- Connects the plunger of a finger's screw drive to the upper half of a folding link. Pulling closes the finger. A push from a knock has to fold the pair toward the palm side, by up to 100 degrees.
- Upper half: a fork with a 2.3 mm slot, its root 2.7 mm above the 1.5 mm fold pin. The pin is fixed in the fork.
- Plunger: a slot 3.7 mm wide with a 2.52 mm brass pin across it, necked to 1.5 mm at each face of this link. That pin is 10 mm below the fold and 1.3 mm toward the back of the hand, on the line of pull.
- Plunger's guide: an 8 mm bore on the line of pull. Its top 4 mm are widened to 9 mm, set 0.4 mm toward the palm. With the finger closed, the link stands in it almost up to the fold.
- The brass pin is meant to shear at 830 N. This link has to outlast it.
- Rated pull: 330 N.
- Four in a hand, 1,600 a year; dry or lightly greased.

This half needs a stop for the straight position that doesn't rub while folding. The tongue is 2.1 mm thick, and only the front corner of its heel meets the fork's root, with 0.02 mm of play. The rest of its top is rounded away, so the pair folds freely toward the palm.

With the fold 1.3 mm off the line, 830 N of pull presses the heel with 514 N and puts 1,344 N on the fold pin. The tongue's eye has 2.67 × 2.1 = 5.6 mm² beside its 1.53 mm bore. The heel's force closes above that section, which carries the 830 N, 1.3 mm off its middle: 148 MPa, and 184 more from bending at the back edge, 332 MPa in all. 7075-T6 yields at about 500, so the brass pin goes first.

Below the tongue the link has shoulders 5 mm wide, then narrows to 3.5 mm for the plunger's slot. The lower eye is 5.2 mm across with a 2.55 mm bore, 89 MPa at 830 N. A lead-in on one side lets a new brass pin be pushed in easily. The link is milled, then hard anodised.

The model, in build123d:

```python
"""Lower link."""

import math
from functools import cache
from build123d import *

LEAD_IN = 0.3                          # chamfer at the mouth of the brass pin's hole
SHEAR_PIN_D = 2.5
FOLD_LENGTH, FOLD_W, FOLD_FORK, FOLD_TONGUE, FOLD_R, FOLD_PIN, FOLD_HEEL = 10, 3.5, 5, 2.1, 2.1, 1.5, 2.7
FOLD_SET, FOLD_EYE = 1.3, 2.6                      # the fold stands further off the line of pull than its pins' friction circles, so a push always folds it


def outline(corners):
    """A flat face through corners (u, v) or (u, v, radius)."""
    spots, runs = [Vector(*c[:2]) for c in corners], []
    for k, corner in enumerate(corners):
        here = spots[k]
        back, on = (spots[k - 1] - here).normalized(), (spots[(k + 1) % len(spots)] - here).normalized()
        radius, half = corner[2] if len(corner) > 2 else 0, math.radians(back.get_angle(on)) / 2
        leg, crown = radius / math.tan(half), radius / math.sin(half) - radius
        runs.append([here + back * leg, here + (back + on).normalized() * crown, here + on * leg] if radius else [here])
    edges = []
    for before, run in zip(runs[-1:] + runs, runs):
        edges += [Edge.make_line(before[-1], run[0])] + ([Edge.make_three_point_arc(*run)] if len(run) > 1 else [])
    face = Face(Wire(edges))
    return face if face.normal_at().Z > 0 else -face


def mirrored(half):
    return half + [(-corner[0], *corner[1:]) for corner in half[::-1]]


def side_prism(corners, width=60):
    """An outline in (y, z), equally wide to both sides of x = 0."""
    return Solid.extrude(Plane.YZ.offset(-width / 2) * outline(corners), (width, 0, 0))


def front_prism(corners, front=-60, back=60):
    """An outline in (x, z) between two values of y."""
    return Solid.extrude(Plane.XZ.offset(-front) * outline(corners), (0, back - front, 0))


def turned(corners):
    """An outline in (radius, z), turned about z."""
    return Solid.revolve(Plane.XZ * outline(corners), 360, Axis.Z)


def cross_rod(at, d, length=60):
    """A round along x through (y, z)."""
    return Solid.make_cylinder(d / 2, length, Plane((-length / 2, *at), z_dir=(1, 0, 0)))


def mouth(d):
    """The lead-in of a hole in the face z = 0, open above."""
    return turned([(0, 0), (d / 2 + LEAD_IN, 0), (d / 2 - 0.1, -LEAD_IN - 0.1), (0, -LEAD_IN - 0.1)])


def both_sides(at, width):
    """Two places on a cross axis through (y, z), each with its z pointing outward."""
    return [Pos(side * width / 2, *at) * Rot(0, side * 90, 0) for side in (-1, 1)]


@cache
def make_lower_link(holes=True):
    """Only the corner of its heel meets the root of the fork, so the link folds toward the palm side and nothing rubs as it does.
    The eye at the fold is stronger than the shear pin."""
    heel, end, neck = FOLD_HEEL - 0.02, -FOLD_LENGTH - FOLD_EYE, -FOLD_HEEL
    with BuildPart() as link:
        add(side_prism([(-FOLD_R, heel), (0.8 - FOLD_R, heel), (FOLD_R, 1.45, FOLD_R), (FOLD_R, neck - 0.5, 3), (FOLD_SET + FOLD_EYE, -9),
                        (FOLD_SET + FOLD_EYE, end, 2.55), (FOLD_SET - FOLD_EYE, end, 2.55), (-FOLD_R, neck)]))
        half = [(FOLD_TONGUE / 2, 3), (FOLD_TONGUE / 2, neck), (FOLD_FORK / 2, neck), (FOLD_FORK / 2, -4.6, 1), (FOLD_W / 2, -5.8, 1.1), (FOLD_W / 2, -14)]
        add(front_prism(mirrored(half)), mode=Mode.INTERSECT)
        if holes:
            eye, d = (FOLD_SET, -FOLD_LENGTH), SHEAR_PIN_D + 0.05
            add([cross_rod((0, 0), FOLD_PIN + 0.03), cross_rod(eye, d), both_sides(eye, FOLD_W)[0] * mouth(d)], mode=Mode.SUBTRACT)
    return link.part


result = make_lower_link()
```
